To let a hydraulic ram go home, the user turns this screw by hand and frees a ball from its seat. Distances are from the centreline of a 4 mm drain passage that crosses the screw's bore.

- Ball: 5 mm, loose, centre 7.1 mm inwards, on a 3 mm hole with 50 MPa behind it (353 N). It must stay centred when freed.
- Bore: smooth 10 mm from the seat to 12 mm outwards; M12x1.5 from 14.5 to 29 mm; 12.5 mm clear from there to the body's surface at 41.5 mm.
- The drain passage also feeds the pump, so oil must always get past the screw.
- Stop screw: 5 mm, crosswise, centred 34 mm outwards, its tip 3.5 mm from the axis. It should end the opening after one turn.
- No oil may leak out, and the screw must not work loose.
- 2,000 a year, used outdoors.

Knob and stem are one turned piece of free-cutting steel, blackened, so nothing can come loose between them.

The tip has a 5.2 mm socket that keeps the ball centred. Where the drain crosses, the stem is waisted to 4.5 mm, which leaves 2.75 mm all round for oil. An O-ring groove is centred 7 mm out. After a full turn it is at 8.5 mm, still in the smooth bore.

The M12x1.5 thread runs from 17 to 30 mm and is fine enough to lock itself under the ball's 353 N. Beyond it a neck of 5.6 mm clears the stop screw's tip. The thread's shoulder starts 1.5 mm from the stop screw, exactly one pitch, so the stop comes after one turn.

The knob is 32 mm across. Its inner face stands 6.5 mm off the body.

The part in CadQuery (millimetres):

```python
"""Release screw. Knob and stem in one, along Y (the knurl on the knob's rim is left out of the model): a socket that keeps the loose ball centred, O-ring land, M12x1.5, and a neck for the limit screw."""

from math import radians, sin, sqrt, tan
import cadquery as cq

RISER_D = 4
RELEASE_SEAT = 7
RELEASE_BALL = 5
RELEASE_HOLE = 3
RELEASE_BORE = 10
PLUG_M = 12
KNOB_D, KNOB_T, KNOB_Y, KNOB_DISH = 32, 10, -58, 24
STEM_NECK, STEM_WAIST, STEM_SHOULDER, STEM_THREAD, STEM_RING, LIMIT_Y = 5.6, 4.5, -30, 13, -7, -34
BALL_SOCKET = RELEASE_BALL + 0.2
POINT = 1 / tan(radians(59))  # a drill's point, per mm of radius


def turned(corners):
    """A piece turned about Y: corners are (diameter, station)."""
    return (
        cq.Workplane("XY")
        .polyline([(d / 2, at) for d, at in corners])
        .close()
        .revolve(360, (0, 0, 0), (0, 1, 0))
    )


def seated(ball, hole, pocket):
    """How far a seated ball's centre stands back from the end of its pocket's full diameter."""
    return sqrt(ball**2 - hole**2) / 2 - POINT * (pocket - hole) / 2


RELEASE_Y = RELEASE_SEAT - seated(RELEASE_BALL, RELEASE_HOLE, RELEASE_BORE)
BALL_IN_CONE = 1 / (2 * sin(radians(59)))  # a ball's centre over a drilled point, per mm of ball
STEM_TIP = RELEASE_Y + 0.4
STEM_SOCKET = STEM_TIP - RELEASE_Y + BALL_IN_CONE * RELEASE_BALL - POINT * BALL_SOCKET / 2

land, root, face = RELEASE_BORE - 0.1, RELEASE_BORE - 2.4, KNOB_Y + KNOB_T
screw = turned([
    # knob, dished, with chamfered rims
    (0, KNOB_Y + 1.5), (KNOB_DISH, KNOB_Y + 1.5), (KNOB_DISH, KNOB_Y),
    (KNOB_D - 2 * 1.5, KNOB_Y), (KNOB_D, KNOB_Y + 1.5),
    (KNOB_D, face - 1), (KNOB_D - 2 * 1, face), (PLUG_M, face),
    # neck and thread
    (PLUG_M, LIMIT_Y - 4), (STEM_NECK, LIMIT_Y - 4), (STEM_NECK, STEM_SHOULDER),
    (PLUG_M, STEM_SHOULDER), (PLUG_M, STEM_SHOULDER + STEM_THREAD),
    # O-ring land
    (land, STEM_SHOULDER + STEM_THREAD + 0.5), (land, STEM_RING - 1), (root, STEM_RING - 1),
    (root, STEM_RING + 1), (land, STEM_RING + 1),
    (land, STEM_RING + 4 - 0.5), (land - 2 * 0.5, STEM_RING + 4),
    # waist and tip
    (STEM_WAIST, STEM_RING + 4), (STEM_WAIST, RISER_D / 2), (RELEASE_BALL + 2, RISER_D / 2),
    (RELEASE_BALL + 2, STEM_TIP - 0.5), (RELEASE_BALL + 2 - 2 * 0.5, STEM_TIP), (0, STEM_TIP),
])

# drilled ball socket
socket = turned([
    (0, STEM_TIP), (BALL_SOCKET, STEM_TIP), (BALL_SOCKET, STEM_TIP - STEM_SOCKET),
    (0, STEM_TIP - STEM_SOCKET - POINT * BALL_SOCKET / 2),
])

result = screw.cut(socket)
```
